This part closes the lower end of a sealed vacuum capacitor (8 kV test, 50 A), and its outer face, z = 0, is clamped to a plate by an M6 screw pulling 2.5 kN on a steel insert, 9.94 mm across, that with its filler fills the axis from z = 0.1 to 12.5 mm. Above it stand an alumina tube, 46 mm outside and 40 inside, whose end is at z = 12.5 over a 0.1 mm brazing foil of 42 mm bore; a 0.2 mm copper strip with its lower edge at z = 4.9, wound anticlockwise in seven turns from radius 10 to 17.7 mm; and a 2.99 mm ceramic pin starting at z = 14.3. Live parts of the other end come down to z = 7.1 between the turns and to z = 29 on the axis, a furnace bar 23.2 mm from the axis, parallel to the line through the strip's ends and on the side where the strip's first half turn lies, sets the angle, and 5,000 are needed a year.

The part carries current and heat, holds vacuum and must braze, so it is oxygen-free copper. A cold-formed cup saves metal; turning both sides gives the sizes.

- The floor is 5.5 mm thick, 1.6 mm below the live edges at z = 7.1.
- A 13 mm post rises to z = 23. It leaves 1.5 mm of copper round the insert's blind 10 mm seat, and 6 mm to the live part at z = 29.
- A reamed 3 mm socket, 8.5 mm deep, takes the pin.
- The strip stands in a milled 60-degree vee groove, 0.8 mm deep, which centres it and holds filler.
- The neck is 42 mm in the bore with a wall of 0.8 mm, so it yields as copper shrinks more than alumina. Its foot, 45.2 mm across, makes the seal 1.6 mm wide.
- A groove round the seat, 12 mm across, keeps spare filler off the contact face.
- A flat on the 47 mm rim meets the bar.

CAD program (CadQuery, mm):

```python
"""Base cap."""

from math import radians, sqrt, tan
import cadquery as cq

LENGTH = 52
RIM_D = 47
RIM_H = 7.5
EDGE_R = 0.6
NECK_D = 43.6
NECK_BORE = 42  # a soft wall of 0.8 takes up the copper's shrinkage against the ceramic
COVE_R = 1
FOOT_D = 45.2
FOOT_H = 0.2
FLOOR = 5.5  # thickness of both end plates
LEAD_IN = 0.3
INDEX_AT = RIM_D / 2 - 0.3  # a flat at the back, +Y, lies against the furnace bar and sets the spiral's angle
CIRCLE_D = 35  # scribed round the contact face
CIRCLE_DEPTH = 0.2
CERAMIC_H = 27
FOIL = 0.1
CERAMIC_Z = (LENGTH - CERAMIC_H) / 2
CAP_H = CERAMIC_Z - FOIL
SEAT_D = 10
SEAT_DEPTH = 12.5
MOAT_D = 12  # the groove round the insert keeps spare filler off the contact face
MOAT_DEPTH = 1
MOAT_CHAMFER = 0.5
BOSS_D = 13  # the post also shuts the insert's seat off from the vacuum
BOSS_TOP = 23  # leaves 6 of bare pin between the posts, 1.3 kV/mm at the test voltage
BOSS_R = 2.5
SOCKET_D = 3  # reamed H7; so slim that it outgrows the pin by only 0.02 at brazing heat
SOCKET_DEPTH = 8.5
PILOT_D = SOCKET_D - 0.2
PILOT_DEPTH = SOCKET_DEPTH + 0.5
STRIP = 0.2
GAP = 0.35  # 23 kV/mm at the test voltage
TURNS = 7
SPIRAL_START = 10  # radius of the inner end
GUIDE_DEPTH = 0.8
VEE_ANGLE = 60  # the vee centres the strip and holds filler round its edge
BASE_HAND = 1
PITCH = 2 * (STRIP + GAP)
VEE_SLOPE = tan(radians(VEE_ANGLE / 2))


def half_turns():
    """The spiral as tangent half circles: where each leaves the x axis and where it meets it again."""
    ends = [(-1) ** k * (SPIRAL_START + k * PITCH / 2) for k in range(round(2 * TURNS) + 1)]
    return list(zip(ends, ends[1:]))


def spiral(turns, hand):
    """The line through those half turns: anticlockwise from the inner end if hand is 1, clockwise if -1."""
    path = cq.Workplane("XY", origin=(0, 0, FLOOR)).moveTo(turns[0][0], 0)
    for a, b in turns:
        path = path.threePointArc(((a + b) / 2, hand * (a - b) / 2), (b, 0))
    return path


def cap_section():
    """Half section of the floor, the rim, its thin neck and the flared foot that stands on the ceramic."""
    cove_x = NECK_D / 2 + COVE_R  # centres of the two cove arcs
    cove_low = RIM_H + COVE_R
    cove_high = CAP_H - FOOT_H - COVE_R
    reach = sqrt(COVE_R**2 - (cove_x - FOOT_D / 2) ** 2)  # from a centre to where its arc meets the foot diameter
    diagonal = COVE_R * sqrt(0.5)
    return (
        cq.Workplane("XZ")
        .lineTo(RIM_D / 2, 0)
        .lineTo(RIM_D / 2, RIM_H - EDGE_R)
        .tangentArcPoint((RIM_D / 2 - EDGE_R, RIM_H), relative=False)
        .lineTo(FOOT_D / 2, RIM_H)
        .lineTo(FOOT_D / 2, cove_low - reach)
        .threePointArc((cove_x - diagonal, cove_low - diagonal), (NECK_D / 2, cove_low))
        .lineTo(NECK_D / 2, cove_high)
        .threePointArc((cove_x - diagonal, cove_high + diagonal), (FOOT_D / 2, cove_high + reach))
        .lineTo(FOOT_D / 2, CAP_H)
        .lineTo(NECK_BORE / 2, CAP_H)
        .lineTo(NECK_BORE / 2, FLOOR)
        .lineTo(0, FLOOR)
        .close()
    )


def end_plate(blank, hand):
    """Gives an end its post, pin socket, blind insert seat, scribed circle, index flat and guide groove."""
    post = (
        cq.Workplane("XY", origin=(0, 0, FLOOR))
        .circle(BOSS_D / 2)
        .extrude(BOSS_TOP - FLOOR)
        .faces(">Z").edges().fillet(BOSS_R)
    )
    end = (
        blank.faces("<Z").edges("%CIRCLE").fillet(EDGE_R)
        .union(post)
        .faces(">Z").workplane(origin=(0, 0, BOSS_TOP))
        .cskHole(SOCKET_D, SOCKET_D + 2 * LEAD_IN, VEE_ANGLE, SOCKET_DEPTH)
        .faces(">Z").workplane(origin=(0, 0, BOSS_TOP))
        .hole(PILOT_D, PILOT_DEPTH)
        .faces("<Z").workplane(origin=(0, 0, 0))
        .cboreHole(SEAT_D, MOAT_D, MOAT_DEPTH, SEAT_DEPTH)
        .faces("<Z").edges(cq.selectors.RadiusNthSelector(0)).chamfer(MOAT_CHAMFER)
    )

    half_width = CIRCLE_DEPTH * VEE_SLOPE
    scribed_circle = (
        cq.Workplane("XZ")
        .polyline([
            (CIRCLE_D / 2 - half_width, 0),
            (CIRCLE_D / 2 + half_width, 0),
            (CIRCLE_D / 2, CIRCLE_DEPTH),
        ])
        .close()
        .revolve(360, (0, 0, 0), (0, 1, 0))
    )
    index_flat = cq.Workplane("XZ", origin=(0, INDEX_AT, 0)).rect(RIM_D, 2 * CAP_H).extrude(-RIM_D)
    guide = (
        cq.Workplane("XZ", origin=(SPIRAL_START, 0, FLOOR))
        .polyline([(0, -GUIDE_DEPTH), (GUIDE_DEPTH * VEE_SLOPE, 0), (-GUIDE_DEPTH * VEE_SLOPE, 0)])
        .close()
        .sweep(spiral(half_turns(), hand), transition="transformed")
    )
    end = end.cut(scribed_circle).cut(index_flat).cut(guide)
    for x in (SPIRAL_START, half_turns()[-1][1]):
        end = end.cut(
            cq.Workplane(obj=cq.Solid.makeCone(
                0, GUIDE_DEPTH * VEE_SLOPE, GUIDE_DEPTH, cq.Vector(x, 0, FLOOR - GUIDE_DEPTH)
            ))
        )
    return end


cap = cap_section().revolve(360, (0, 0, 0), (0, 1, 0))

result = end_plate(cap, BASE_HAND)
```
